Pressure housing for a vehicle's electronics; z from its rear end, length 330.
- Seawater, 15 bar outside.
- It slides in saddles made for 120 mm.
- Both end pieces have a 109.86 mm spigot, 27 long, with two O-rings (3.53 cord, 111.4 over the rings) that start 11 mm in. Four M3 screws hold each, 5.5 mm from the tube's end, at 45° and every 90°, into a land of 111.8 mm, 8 long.
- A heat shoe of radius 54.5 enters from the rear and comes to rest from z = 79 to 215, pressed outward with 440 N. It must touch metal to shed heat and to earth the tube.
- Plastic runners of radius 54.8, 8 mm long, sit on both ends of the shoe. They carry it in, and must hang free once it is home.
- Yearly need: 30.

Pressure, heat and a sliding fit all suit 6061 drawn tube, bored from both ends and hard anodised. The wall is 6 mm as drawn and 5 mm at the 110 mm seal seats, where 15 bar gives 1.5 x 120 / (2 x 5) = 18 MPa.

No hole pierces the wall between the seals. The screws lie outboard of them, and there the mouth opens to 112 mm, so that the O-rings at 111.4 pass the holes without touching their edges. A taper then squeezes them into the seat.

The shoe gets its own land, bored to 109 mm from z = 83 to 211. The bore is 110 mm on either side, which leaves the 54.8 mm runners 0.2 mm free when the shoe is home. Ramps 3 mm long lead onto the land. It stays bare of anodising, as do the screws' countersinks, because the coating would insulate. Between the front runner and the front seal seat the bore stays at 108 mm, since neither shoe nor runner goes that far.

CAD program (FreeCAD, mm):

```python
"""Hull tube. No hole pierces it between the seals. Either side of the heat shoe's land it is relieved, so that the runners hang free when the shoe is home."""

import math
import FreeCAD as App
import Part
from FreeCAD import Vector

CLEAR = {2: 2.4, 3: 3.4, 4: 4.5, 5: 5.5, 6: 6.6}
SINK = {2.5: 4.7, 3: 6.72, 4: 8.96, 5: 11.2}  # countersunk heads, ISO 10642
HULL_X = (-172, 158)
HULL_D = 120
HULL_WALL = 6
HULL_SEAT = 110
SPIGOT_L = 27
SPIGOT_SCREW = 5.5
HULL_MOUTH = 112
LAND_L = 8
GROOVE_AT = (11, 18.5)
HULL_SCREWS = [45 + 90 * k for k in range(4)]
CONVERTER_X = -18
CONVERTER = (122, 62, 30)
SHOE_BORE, SHOE_LEDGE, SHOE_OVERHANG, LAND_RAMP = 109, 14, 4, 3  # the heat shoe lies on a land in the tube; its ledge carries the earth stud
SHOE_REAR = CONVERTER_X - CONVERTER[0] / 2 - SHOE_LEDGE
SHOE_FRONT = CONVERTER_X + CONVERTER[0] / 2
RUNNER_T = 8


def polar(radius, angle):
    return radius * math.cos(math.radians(angle)), radius * math.sin(math.radians(angle))


def radial(radius, angle, z):
    """The point at this radius and height, and the direction out of the face there."""
    return Vector(*polar(radius, angle), z), Vector(*polar(1, angle), 0)


def sunk(m, depth, at, way):
    """A clearance hole for a countersunk screw."""
    hole = Part.makeCylinder(CLEAR[m] / 2, depth, at, -way)
    head = Part.makeCone(SINK[m] / 2, 0.1, SINK[m] / 2 - 0.1, at, -way)
    return hole.fuse(head)


def turned(profile):
    """The section of a round piece, from points (diameter, z)."""
    points = [Vector(d / 2, 0, z) for d, z in profile]
    return Part.Face(Part.makePolygon(points + points[:1]))


TUBE_L = HULL_X[1] - HULL_X[0]
TUBE_SCREWS = [radial(HULL_D / 2, a, z) for z in (SPIGOT_SCREW, TUBE_L - SPIGOT_SCREW) for a in HULL_SCREWS]
SEAT_L = SPIGOT_L + 2
SHOE_LAND = (SHOE_REAR + SHOE_OVERHANG - HULL_X[0], SHOE_FRONT - SHOE_OVERHANG - HULL_X[0])  # from the tube's rear end
RELIEF_END = SHOE_FRONT + RUNNER_T + 1 - HULL_X[0]

inside, (rear, front) = HULL_D - 2 * HULL_WALL, SHOE_LAND
mouth = [(HULL_D, 0), (HULL_MOUTH + 0.8, 0), (HULL_MOUTH, 1), (HULL_MOUTH, LAND_L + 0.5), (HULL_SEAT, GROOVE_AT[0])]
land = [(HULL_SEAT, rear - LAND_RAMP), (SHOE_BORE, rear), (SHOE_BORE, front), (HULL_SEAT, front + LAND_RAMP), (HULL_SEAT, RELIEF_END), (inside, RELIEF_END + 1)]
section = turned([*mouth, *land, (inside, TUBE_L - SEAT_L - 1), (HULL_SEAT, TUBE_L - SEAT_L), *[(d, TUBE_L - z) for d, z in mouth[::-1]]])
tube = section.revolve(Vector(0, 0, 0), Vector(0, 0, 1), 360)

result = tube.cut([sunk(3, HULL_WALL + 1, at, way) for at, way in TUBE_SCREWS])
Part.show(result)
```
